- Closes the motor end of a planetary gear train, so that three acetal planets run against a smooth face and not against a cast bracket.
- Datum: end of the ring gear's teeth, plus toward the motor. The bracket's face is at 0.6.
- Around it: a plain bore, 25.9 mm diameter. The ring's tooth tips stand at 23.1 mm.
- Through it: a pinion with a 7.3 mm tip diameter, pushed in during final assembly.
- Planets: 9.8 mm diameter on a 7.5 mm orbit, with faces at −0.1. They orbit at 1,125 rpm and press only lightly.
- Greased; no fixing may stand out on either side.
- 40,000 a year.

The gap between teeth and bracket is only 0.6 mm, so this is a sheet part: a flat ring, 0.5 mm thick, with 0.1 mm of end play. Stainless spring steel stays flat at that thickness and gives the acetal a hard, smooth face. Stamping makes it in one stroke, and tumbling removes the burrs that would otherwise cut the planets.

The outside diameter is 25.7 mm. The plain bore centres it with 0.1 mm of play all round. As the tooth tips stand at 23.1 mm, it cannot slip in toward the planets, and the bracket stops it on the other side. It therefore needs no fixing.

The 8.4 mm hole lets the pinion through with about 0.55 mm of clearance all round.

The part in FreeCAD (millimetres):

```python
"""End washer. The plain bore beyond the ring gear's teeth centres it, and it is shut in between the teeth and the bracket."""

import FreeCAD as App
import Part
from FreeCAD import Vector

WASHER_IN, WASHER_T, END_WASHER_D = 8.4, 0.5, 25.7

outside = END_WASHER_D
bore = WASHER_IN
length = WASHER_T

tube = Part.makeCylinder(outside / 2, length).cut(Part.makeCylinder(bore / 2, length))

result = tube
Part.show(result)
```
